Closes a servo motor's frame and carries its rear bearing and encoder. Datum: the frame joint, z toward the shaft, socket at +y.

- Frame: 40 square, 7.5 grooves at 135° and 315°, bore 36.45; 1.5 mm pin at 30°, radius 18.25, from z +0.3.
- Sliding bearing 15 x 5, front at −6.7, with a 15 x 1 O-ring round its middle; spring and shim need 0.9 behind. An 8.5 hub passes through.
- Wiring board 33.6 across, back at −1.2; the resin cast round it leaves a 15.7 bore.
- Power socket 16.2 wide at its back, widening by 1.5° a side toward the frame, y 13.3 to 20, back at −7.7; side ribs 1 x 1.2 from y 17.4.
- Earth lug: M2.5 at (−11.5, 5.8), washer at −6.25.
- M2.5 tie bolts: radius 21.5, 45° and 225°, heads at −5.
- Cover: joint −8.7, M2 at ±(17.6, 11.8).
- Encoder: seat −11.5, bore 19.1, M2 at radius 13.7, 90°, 215°, 325°.
- 36 N radial, 30 N axial; 100,000 yearly.

So many seats at different heights suit a die casting in A380, coated and then turned from both sides, so that bearing, spigot and encoder seat share one axis.

The 36.43 mm spigot has 0.02 mm of play in the frame and a notch for the pin. The bearing seat is 15.006 mm, close but free to slide. A groove 16.7 mm across squeezes the O-ring by 0.15 mm, which keeps the outer ring from creeping.

The front pocket tapers by 2° and clears the board. A rib on its floor lifts the earth lug to its level. The socket slides into a drafted notch with a groove on each side for its ribs, and 0.1 mm a side is left for sealant.

Between pocket floor and encoder seat there are 3.65 mm of metal, enough thread for the M2 screws. The 19 mm boss behind locates the encoder and houses the spring.

CAD program (build123d, mm):

```python
"""Rear bracket. The Z_ stations count from the motor's mounting face, 42.5 in front of the frame joint."""

import functools
import math
from build123d import *

SQUARE = 40
CORNER_R = 2
GROOVE = 7.5  # way for the mounting screws, in two opposite corners
GROOVE_R = 4
GROOVE_EDGE_R = 1.1
DRAFT = 1  # outside of the die castings
CORE_DRAFT = 3  # doubled on the sides of the earth lug's rib
CAST_R = 0.6  # inside corners of the die castings
LEAD_IN = 0.3
SPIGOT_PLAY = 0.02
M2 = 2
FLANGE_T = 7.5
FRAME_L = 35
BAND_L = 8.7
Z_FRAME = -FLANGE_T
Z_BAND = Z_FRAME - FRAME_L
Z_GASKET = Z_BAND - BAND_L
TIE_PCD, TIE_D = 43, 2.5
STATOR_D = 36.5
SHRINK = 0.05  # of the frame on the stator
KEY_PIN_ANGLE = 30
Z_KEY_PIN = Z_BAND + 0.3  # its back end
KEY_GROOVE_W = 1.6
TIE_CLEAR = 3
RESIN_BORE = 15.7
Z_MOUTH = -47.35
POWER_SOCKET_W = 16.2
POWER_SOCKET_H = 6.7
POWER_LIP_T = 2.6
POWER_RIB_W, POWER_RIB_T = 1, 1.2  # they slide into the bracket's notch
NOTCH_DRAFT = 1.5
NOTCH_PLAY = 0.1
PINS = 6
PIN_PITCH = 2.1
PIN_XS = [(k - (PINS - 1) / 2) * PIN_PITCH for k in range(PINS)]
EARTH_KNEE, EARTH_BEND, EARTH_TAIL_L = 12, 45, 4.8  # the earth pin turns aside into its lug
REAR_SPIGOT_L, POCKET_D, POCKET_L, POCKET_DRAFT = 2.4, 34.6, 7.85, 2
Z_POCKET = Z_BAND - POCKET_L
REAR_BEARING = (6, 15, 5)  # 696: bore, outside, width
REAR_SEAT_D = REAR_BEARING[1] + 0.006  # the middle of H6
CREEP_GROOVE_D = 16.7
CREEP_GROOVE_W = 1.3
Z_REAR_BEARING = -49.2  # its front face
Z_HUB = Z_REAR_BEARING - REAR_BEARING[2]
Z_CREEP_RING = Z_REAR_BEARING - REAR_BEARING[2] / 2
SHIM_T = 0.2
WAVE_GAP = 0.7
Z_WAVE_SEAT = Z_HUB - SHIM_T - WAVE_GAP
BOSS_D, BOSS_BORE, Z_BOSS = 19, 10.5, -56.3
PLATFORM_D, Z_PLATFORM = 34, -54  # the encoder's seat
TIE_HEAD_ROOM, Z_TIE_HEAD = 4.8, -47.5
LUG_L = 7.5
BARREL_D = 2
BARREL_L = 3.5
EARTH_WASHER_T = 0.4
EARTH_SEAT_W = 6.2
Z_EARTH_SEAT = Z_MOUTH - BARREL_D / 2 - EARTH_WASHER_T
COVER_SCREW_AT = (17.6, 11.8)
COVER_THREAD_L = 6.4
POST_R = 13.7
POST_ANGLES = (90, 215, 325)
UP = (Align.CENTER, Align.CENTER, Align.MIN)


def polar(r, angle):
    return r * math.cos(math.radians(angle)), r * math.sin(math.radians(angle))


def lean(height, angle):
    return height * math.tan(math.radians(angle))


def both(x, y):
    return [(x, y), (-x, -y)]


TIE_HOLES = both(*polar(TIE_PCD / 2, 45))
COVER_HOLES = both(*COVER_SCREW_AT)
POSTS = [polar(POST_R, a) for a in POST_ANGLES]
POST_THREADS = [(-x, y) for x, y in POSTS]
EARTH_HOLE = Vector(PIN_XS[0], EARTH_KNEE) + polar(EARTH_TAIL_L - BARREL_L + LUG_L, 270 - EARTH_BEND)


def turned(points, mode=Mode.ADD):
    """Revolves a half section of (radius, z) points about z in the piece that is being built."""
    with BuildSketch(Plane.XZ) as half:
        Polygon(*points, align=None)
    return revolve(half.sketch, Axis.Z, mode=mode)


def drafted(section, amount, angle, plane=Plane.XY):
    """A flat section laid on a plane and extruded, narrowing by the draft angle as it goes."""
    with BuildPart() as prism:
        extrude(section, amount, dir=(0, 0, 1))
        draft([f for f in prism.faces() if abs(f.normal_at().Z) < 0.01], Plane.XY if amount > 0 else Plane.XY.reverse(), angle)
    return plane * prism.part


def rectangle(x, y, radius):
    with BuildSketch() as face:
        RectangleRounded(x, y, radius)
    return face.sketch


def body_section(inset=0.0):
    """The square with its two screw grooves."""
    half, wall = SQUARE / 2 - inset, SQUARE / 2 - GROOVE - inset
    corners = [(half, half, CORNER_R), (-wall, half, GROOVE_EDGE_R), (-wall, wall, GROOVE_R + inset), (-half, wall, GROOVE_EDGE_R)]
    corners += [(-x, -y, r) for x, y, r in corners]
    return rounded_polygon(corners)


def rounded_polygon(corners):
    """A face through (x, y, radius) corners."""
    with BuildSketch() as face:
        Polygon(*[c[:2] for c in corners], align=None)
        for x, y, r in corners:
            if r:
                fillet(face.vertices().sort_by_distance((x, y, 0))[0], r)
    return face.sketch


def socket_notch():
    """The bracket's notch for the power socket, with a groove in each side."""
    half, top, reach = POWER_SOCKET_W / 2 + NOTCH_PLAY, SQUARE / 2, POCKET_L + 2 * REAR_SPIGOT_L
    grow = 2 * lean(reach, NOTCH_DRAFT)
    with BuildPart() as notch:
        for width, height, middle in ((2 * half, POWER_SOCKET_H + 2, top - POWER_SOCKET_H / 2), (2 * (half + POWER_RIB_W), POWER_RIB_T + 2 * NOTCH_PLAY, top - POWER_LIP_T + POWER_RIB_T / 2)):
            add(drafted(rectangle(width + grow, height + grow, 0.45), -reach, NOTCH_DRAFT, Plane((0, middle, reach - POCKET_L))))
    return notch.part


def key_notch():
    """The spigot's notch for the key pin."""
    floor = Z_KEY_PIN - Z_BAND - 0.2
    seat = Plane((*polar(STATOR_D / 2 - 1, KEY_PIN_ANGLE), floor), x_dir=(*polar(1, KEY_PIN_ANGLE), 0), z_dir=(0, 0, 1))
    return drafted(rectangle(4, KEY_GROOVE_W, 0.3), 2 * REAR_SPIGOT_L, -POCKET_DRAFT, seat)


def bracket_pocket():
    """Half section of the cast room for the connection board, from its mouth to the bearing boss."""
    mouth, floor, boss = POCKET_D / 2, POCKET_D / 2 - lean(POCKET_L + REAR_SPIGOT_L, POCKET_DRAFT), Z_REAR_BEARING - Z_BAND
    return [(mouth + lean(2, POCKET_DRAFT), REAR_SPIGOT_L + 2, 0), (floor, -POCKET_L, 1), (BOSS_D / 2 + 0.4, -POCKET_L, CAST_R), (BOSS_D / 2, boss, 0)]


def earth_seat():
    """A rib on the pocket's floor, from the bearing boss to the wall, that brings the lug level with the earth pin."""
    start, end, way = RESIN_BORE / 2 + 1, POCKET_D / 2 + 0.5, EARTH_HOLE.normalized()
    top = Plane(way * (start + end) / 2 + (0, 0, Z_EARTH_SEAT - Z_BAND), x_dir=way, z_dir=(0, 0, 1))
    return drafted(rectangle(end - start, EARTH_SEAT_W, 1), Z_POCKET - Z_EARTH_SEAT - 0.5, -2 * CORE_DRAFT, top)


@functools.cache
def make_rear_bracket():
    """Origin on the face that meets the frame."""
    spigot, seat = (STATOR_D - SHRINK - SPIGOT_PLAY) / 2, REAR_SEAT_D / 2
    mouth, wave, platform, end = (z - Z_BAND for z in (Z_REAR_BEARING, Z_WAVE_SEAT, Z_PLATFORM, Z_BOSS))
    with BuildPart() as bracket:
        add(drafted(body_section(), BAND_L, DRAFT, Plane.XY.offset(-BAND_L)))
        turned([(0, 0), (spigot, 0), (spigot, REAR_SPIGOT_L - LEAD_IN), (spigot - LEAD_IN, REAR_SPIGOT_L), (0, REAR_SPIGOT_L)])
        turned([(0, -BAND_L), (0, end), (BOSS_D / 2 - LEAD_IN, end), (BOSS_D / 2, end + LEAD_IN), (BOSS_D / 2, platform),
                (PLATFORM_D / 2 - LEAD_IN, platform), (PLATFORM_D / 2, platform + LEAD_IN), (PLATFORM_D / 2, -BAND_L)])
        room = bracket_pocket() + [(seat + LEAD_IN, mouth, 0), (seat, mouth - LEAD_IN, 0), (seat, wave, 0), (BOSS_BORE / 2, wave, 0),
                                   (BOSS_BORE / 2, end, 0), (0, end, 0), (0, REAR_SPIGOT_L + 2, 0)]
        revolve(Plane.XZ * rounded_polygon(room), Axis.Z, mode=Mode.SUBTRACT)
        add(earth_seat())
        add([socket_notch(), key_notch()], mode=Mode.SUBTRACT)
        with Locations((0, 0, Z_CREEP_RING - Z_BAND)):
            Cylinder(CREEP_GROOVE_D / 2, CREEP_GROOVE_W, mode=Mode.SUBTRACT)
        with Locations(Plane.XY.offset(-BAND_L).reverse()), Locations([(x, -y) for x, y in TIE_HOLES]):
            CounterBoreHole(TIE_CLEAR / 2, TIE_HEAD_ROOM / 2, Z_TIE_HEAD - Z_GASKET)
        with Locations([(x, y, -BAND_L) for x, y in COVER_HOLES]):
            Cylinder(M2 / 2, COVER_THREAD_L, align=UP, mode=Mode.SUBTRACT)
        with Locations(POST_THREADS):
            Hole(M2 / 2)
        with Locations(EARTH_HOLE):
            Hole(TIE_D / 2)
    return bracket.part


result = make_rear_bracket()
```
